The thumb rests on this piece all day: it is the top of a controller's joystick.

It screws onto a lever with an M3 thread that stands 3.5 mm above the seat. The seat is a plastic collar, 4.7 mm across, and the piece must clamp it. The seat lies 12.7 mm above the stick's pivot and 4.2 mm above the controller's face, on which a collar 1.5 mm high surrounds the stick. The stick tilts 25° about both axes, about 35° into a corner, and the piece must not touch the collar there. Total height above the seat: 16 mm at most, so that the controller still packs.

Gloved and sweaty thumbs must not slip. The piece is put on last, by hand, and comes off again for service. 100,000 a year.

A thread that is undone for service and a grip that must not wear smooth both speak for metal. I turn the tip from aluminium 6061: stem, thread and knurl in one chucking, then parting off. The parted face is the one under the thumb, so a second spindle takes the tip over and finishes its top.

The stem is 4.6 mm across, so its end face covers nearly all of the seat and clamps it. The M3 thread is 5 mm deep, which takes the lever's 3.5 mm without bottoming; the drilled hole goes on to 7 mm for the tap. The wall beside the thread is 0.8 mm.

Above a 6 mm stem a cone widens to a 10.5 mm head, knurled for grip. The head's lower edge is 20.7 mm from the pivot along the stick; in a corner it stands 20.7 cos 35° - 5.25 sin 35° = 13.9 mm above the pivot, 3.9 mm above the top of the collar round the stick. Overall height is 14 mm, and a 1.2 mm bevel keeps the top edge kind to the thumb.

The thumb rests on the top, which the knurl round the side does not reach: on a smooth flat, 8.1 mm across, a wet or gloved thumb can slip. So the top has crossed V-grooves, five each way, 0.5 mm deep and 1.5 mm apart. At 60° they are 0.6 mm wide and leave flats of 0.9 mm between them, not points, for a thumb that rests there all day. A driven cutter draws them while the second spindle stands still, and the burrs are brushed off.

The model, in CadQuery:

```python
"""Stick tip. Thumb tip, tapped M3; the knurl round its head is not drawn."""

import math
import cadquery as cq

TIP_D = 10.5
TIP_H = 14
TIP_HEAD = 6.5
TIP_STEM = 4.6
TIP_EDGE = 1.2
TIP_THREAD = 5
GROOVE_DEPTH = 0.5  # crossed V-grooves in the top, for grip
GROOVE_PITCH = 1.5


def turned(*profile):
    """A solid of revolution about z from (r, z) corners."""
    return cq.Workplane("XZ").polyline(profile).close().revolve(360, (0, 0, 0), (0, 1, 0))


def groove(x):
    """A 60 degree V-groove across the top, along y."""
    half = 2 * GROOVE_DEPTH * math.tan(math.radians(30))
    vee = [(x, TIP_H - GROOVE_DEPTH), (x + half, TIP_H + GROOVE_DEPTH), (x - half, TIP_H + GROOVE_DEPTH)]
    return cq.Workplane("XZ").polyline(vee).close().extrude(TIP_D, both=True)


r, neck = TIP_D / 2, TIP_H - TIP_HEAD
tip = turned((0, 0), (TIP_STEM / 2, 0), (TIP_STEM / 2, neck - 1.5), (r, neck + 0.5), (r, TIP_H - TIP_EDGE), (r - TIP_EDGE, TIP_H), (0, TIP_H))
tip = tip.cut(turned((0, 0), (1.5, 0), (1.5, TIP_THREAD), (1.25, TIP_THREAD), (1.25, TIP_THREAD + 2), (0, TIP_THREAD + 2.75)))
for angle in (0, 90):
    for k in range(-2, 3):
        tip = tip.cut(groove(GROOVE_PITCH * k).rotate((0, 0, 0), (0, 0, 1), angle))

result = tip
```
